The rudder servo of a model helicopter sits in the chassis and has to move a bellcrank at the tail. The balls on the two are 816 mm apart. Each takes a standard M2 ball link, whose screwed bore runs from 17 to 6.5 mm from the ball's centre. The rod's end is set at 8.5 mm, so that each link can still be screwed on 2 mm further. Two fixed eyes of 4.5 mm bore stand nearly on the straight line between the balls, 222 and 515 mm behind the front one. The flight load is about 5 N, pushing or pulling, and the length must be adjustable. One per model, 10,000 a year, used outdoors in exhaust oil.

Pushing is the hard case for something this long. A 2 mm steel wire over the whole 816 mm would buckle at about 2 N. Held by the two eyes, its longest span is 301 mm, and that takes π² x 193,000 x 0.785 / 301² = 16.5 N, three times the load.

So a plain straight wire is enough: 304 stainless, which needs no coating, cut to 816 - 2 x 8.5 = 799 mm. An M2 thread, 12 mm long, is die-cut on each end. The ball links screw on there and set the length. The thread is no thicker than the wire, so the rod passes through both eyes before its links go on. A tube would be stiffer, but it would need threaded ends glued in.

The part in FreeCAD (millimetres):

```python
"""Tail pushrod. It is drawn along X from its front end, which lies 8.5 mm behind the front ball.

The places of servos and levers are in the model's axes: X forward, Y left, Z up."""

import FreeCAD as App
import Part
from FreeCAD import Vector

X, Z = Vector(1, 0, 0), Vector(0, 0, 1)
LEVER_T = 4
BALL_RISE = 3.5
BALL_PAD = 0.5
ROD_D = 2
ROD_SETBACK = 8.5
SERVO_SHAFT_X = 10
SERVO_TAB_T = 2.5
GROMMET_T = 1.2
HORN_Z, HORN_T, WHEEL_R = 13, 2.5, 10
TRAY_Z = 190
TRAY_T = 3
TRAY_BOSS_H = 3
LOW_SERVO_Z = TRAY_Z - TRAY_T - TRAY_BOSS_H - GROMMET_T - SERVO_TAB_T
SERVO = Vector(115, 24, LOW_SERVO_Z)
TAIL_CRANK_AT = Vector(-687, -24, 199.5)
TAIL_CRANK_ARM = (-4, 45)
RUDDER_HORN, TAIL_CRANK_TURN = 30, 6.4


def rod_length(centres):
    return round(centres - 2 * ROD_SETBACK)


ON_LEVER = LEVER_T / 2 + BALL_PAD + BALL_RISE
TAIL_CRANK = App.Placement(TAIL_CRANK_AT, App.Rotation(Z, TAIL_CRANK_TURN))
HORN = App.Placement(SERVO + Vector(SERVO_SHAFT_X, 0, HORN_Z), App.Rotation(Z, 90 + RUDDER_HORN))

front_ball = HORN.multVec(Vector(WHEEL_R, 0, HORN_T + BALL_RISE))
rear_ball = TAIL_CRANK.multVec(Vector(*TAIL_CRANK_ARM, -ON_LEVER))

rod = Part.makeCylinder(ROD_D / 2, rod_length((front_ball - rear_ball).Length), Vector(0, 0, 0), X)

result = rod
Part.show(result)
```
